- Passes suction from a swinging arm into the hollow shaft that turns in its elbow.
- Heights from the elbow's middle, both ways.
- Outside: a 16.005 mm bore in aluminium, with a 3 mm suction port at height 0. The sleeve must be airtight in it.
- Ends: bearing outer rings at ±5.5 mm, which it keeps apart.
- Inside: an 8 mm shaft with an inlet hole at height 0.
- Two bought lip seals, 8 × 12 × 3 mm, pressed in from the ends, close off the space round the inlet.
- The supply hose's fitting has a 1.2 mm bore; the sleeve shouldn't throttle it.
- -80 kPa, clean room, 172° to and fro; 120 a year.

Everything here is round, so it's a turning job. Brass C360 gives clean seal seats and doesn't rust in the air path.

The sleeve is 11 mm long, exactly the distance between the bearings. At 15.94 mm outside it leaves about 0.03 mm all round for retaining compound, which both fixes and seals it.

A groove 4 mm wide and 14.5 mm across runs round the middle. It links the arm's port with the sleeve's single 1.5 mm cross hole wherever that points, so nobody has to line them up during bonding. The hole has more area than the fitting's 1.2 mm bore.

Each seal sits in a 12 mm seat against a shoulder with a 9 mm bore, which clears the shaft by 0.5 mm. The outer 1 mm of each mouth flares at 20° and guides the seal in without cutting its rubber.

CAD program (CadQuery, mm):

```python
"""Seal sleeve."""

import math
import cadquery as cq

BEARING_W = 5
SLIP = 0.02
SEAL_D, SEAL_W, SEAL_LEAD, SEAL_LEAD_ANGLE, SEAL_SHOULDER = 12, 3, 1, 20, 9
ELBOW_Z = (204, 225)


def seal_sleeve(ends):
    half, d = (ends[1] - ends[0]) / 2 - BEARING_W, 16 - 3 * SLIP
    r, seat = SEAL_D / 2, half - SEAL_LEAD
    bore = [(SEAL_SHOULDER / 2, seat - SEAL_W), (r, seat - SEAL_W), (r, seat), (r + SEAL_LEAD * math.tan(math.radians(SEAL_LEAD_ANGLE)), half), (0, half)]
    body = cq.Workplane("XY").cylinder(2 * half, d / 2).faces("|Z").edges().chamfer(0.2)
    groove = cq.Workplane("XY", origin=(0, 0, -2)).circle(d / 2 + 1).circle(14.5 / 2).extrude(4)
    seats = (
        cq.Workplane("XZ")
        .polyline(bore + [(radius, -z) for radius, z in bore[::-1]])
        .close()
        .revolve(360, (0, 0, 0), (0, 1, 0))
    )
    side_hole = cq.Workplane("XZ").circle(1.5 / 2).extrude(-d)
    return body.cut(groove).cut(seats).cut(side_hole)


result = seal_sleeve(ELBOW_Z)
```
